Hydraulic valves on a crane's turret sit in a sheet metal pod that needs its roof. Take x forward from the slew axis, y out from the middle and z up from the ground. The inner wall's face is at y 111, and its upper edge runs through x 110, z 1,780, then x 525, z 1,756, then x 682, z 1,595, where the nose begins. Behind x 110 the pod falls to z 1,668 at its rear end, x -75. Outside, a door stands at y 442 from x 275 to 440, with its top at z 1,680, and turns in to y 322 at the nose; behind it, a fixed side turns in to y 288 at the rear. The boom's pivot, 80 mm across, is centred at x -45, z 1,670 and reaches out to y 128. It must shed rain. Sixty are needed a year.

The roof has to meet a sloping nose, a falling tail and a door whose top is 100 mm lower than the ridge. Flat facets do that with straight bends only, so it is 2 mm DC01, cut by laser, folded, welded to its fixed neighbours and powder coated.

The nearly level top is the middle of the blank. Three facets are folded from its edges: the brow down to the nose, the slope down to the rear, and an eave that drops outward from y 355 to the door's top at y 442. Every fold starts from the top, so no bend crosses another, and the two open corners beside the eave are closed by welding. All faces fall away, and water runs off. But the eave ends flush with the door, over an open joint of about 1.5 mm, and some of its water can run in there. A rubber seal must be glued inside the eave, for the door to shut on.

The pivot would come through the rear slope, as its top is at z 1,710. A notch there reaches forward to x 35 and out to y 143, which leaves 15 mm beside the pivot and, seen from above, 40 mm ahead of it. That gap can let in a little rain.

The model, in CadQuery:

```python
"""Left pod roof."""

import math
import cadquery as cq

SKIN, SKIN_R, SEAM = 2, 3, 0.08  # sheet of hoods and covers, its bend radius, half the gap of a welded seam
CHEEK_Y = 90
CHEEK_T = 15
CHEEK_OUT = CHEEK_Y + CHEEK_T
POD_WALL = 6
POD_IN = CHEEK_OUT + POD_WALL
AXES = {"x": cq.Vector(1, 0, 0), "y": cq.Vector(0, 1, 0), "z": cq.Vector(0, 0, 1)}
INSIDE = cq.Vector(350, 250, 1550)


def spot(axis, at, u, v):
    return cq.Vector(*{"x": (at, u, v), "y": (u, at, v), "z": (u, v, at)}[axis])


def facet(axis, p, q):
    """A point and the outward normal of a facet given edge-on: the axis it is parallel to, two points."""
    origin = spot(axis, 0, *p)
    normal = AXES[axis].cross(spot(axis, 0, *q) - origin).normalized()
    return origin, normal * math.copysign(1, normal.dot(origin - INSIDE))


def upright(axis, at):
    """A facet square to an axis."""
    return facet({"x": "y", "y": "x"}[axis], (at, 0), (at, 1))


POD_Y, POD_NOSE, POD_CREASE = 442, 682, 275
# Names that begin with "end" only trim.
POD = {
    "top": facet("y", (110, 1780), (525, 1756)),
    "brow": facet("y", (525, 1756), (POD_NOSE, 1595)),
    "nose": upright("x", POD_NOSE),
    "slope": facet("y", (110, 1780), (-75, 1668)),
    "eave": facet("x", (POD_Y, 1680), (355, 1780)),
    "flank": facet("z", (POD_CREASE, POD_Y), (-75, 288)),
    "door": upright("y", POD_Y),
    "cheek": facet("z", (440, POD_Y), (POD_NOSE, 322)),
    "end_inner": upright("y", POD_IN),
    "end_rear": upright("x", -75),
}


def rim(name, folds):
    """The facet's flat corners, set back from its folds and seams, and the corners on each fold."""
    origin, normal = POD[name]
    plane = cq.Plane(origin=origin, normal=normal)
    points = [plane.toWorldCoords(c) for c in ((-9000, -9000), (9000, -9000), (9000, 9000), (-9000, 9000))]
    limits = {}
    for other, (at, out) in POD.items():
        if other == name:
            continue
        angle = normal.getAngle(out)
        if other in folds:
            back = math.tan(min(angle, 3) / 2) * (SKIN_R + SKIN)
        elif other.startswith("end"):
            back = 0
        else:
            back = SEAM + math.tan(min(angle, 2) / 2) * SKIN
        limit = at - out * (back * math.sin(angle))
        limits[other] = limit, out

        kept = []
        for p, q in zip(points, points[1:] + points[:1]):
            a, b = (p - limit).dot(out), (q - limit).dot(out)
            if a <= 0:
                kept.append(p)
            if a * b < 0:
                kept.append(p + (q - p) * (a / (a - b)))
        points = [p for k, p in enumerate(kept) if (p - kept[k - 1]).Length > 1e-6]

    on_fold = {}
    for other in folds:
        limit, out = limits[other]
        on_fold[other] = [p for p in points if abs((p - limit).dot(out)) < 1e-6]
    return points, on_fold


def bend(a, b, rims):
    """The rounded strip between two folded facets."""
    na, nb = POD[a][1], POD[b][1]
    along = na.cross(nb).normalized()
    spans = [sorted(p.dot(along) for p in rims[m][1][n]) for m, n in ((a, b), (b, a))]
    start, stop = max(s[0] for s in spans), min(s[-1] for s in spans)
    point = rims[a][1][b][0]
    centre = point + along * (start - point.dot(along)) - na * (SKIN_R + SKIN)

    angle = na.getAngle(nb)
    inner, outer = (
        [(r * math.cos(t), r * math.sin(t)) for t in (0, angle / 2, angle)] for r in (SKIN_R, SKIN_R + SKIN)
    )
    return (
        cq.Workplane(cq.Plane(origin=centre, xDir=na, normal=along))
        .moveTo(*inner[0])
        .threePointArc(inner[1], inner[2])
        .lineTo(*outer[2])
        .threePointArc(outer[1], outer[0])
        .close()
        .extrude(stop - start)
    )


# One sheet, folded along these pairs of facets
pairs = [("brow", "top"), ("top", "slope"), ("top", "eave")]
rims = {
    name: rim(name, [b if a == name else a for a, b in pairs if name in (a, b)])
    for name in ("brow", "top", "slope", "eave")
}
solids = [
    cq.Solid.extrudeLinear(cq.Wire.makePolygon(points, close=True), [], POD[name][1] * -SKIN)
    for name, (points, _) in rims.items()
]
solids += [bend(a, b, rims).val() for a, b in pairs]
roof = cq.Workplane(obj=solids[0].fuse(*solids[1:], tol=1e-4).clean())

# clears the boom's pivot
slope_at, slope_normal = POD["slope"]
slope_run = cq.Vector(185, 0, 112)
stretch = slope_run.Length / slope_run.x  # length on the slope per length seen from above
x0, x1, y0, y1 = -100, 35, 50, CHEEK_OUT + 38
window = (
    cq.Workplane(cq.Plane(origin=slope_at, xDir=slope_run, normal=slope_normal))
    .workplane(offset=0.5)
    .center(((x0 + x1) / 2 - slope_at.x) * stretch, (y0 + y1) / 2)
    .rect((x1 - x0) * stretch, y1 - y0)
    .extrude(-(SKIN + 1))
    .edges(cq.selectors.ParallelDirSelector(slope_normal))
    .fillet(8)
)

result = roof.cut(window)
```
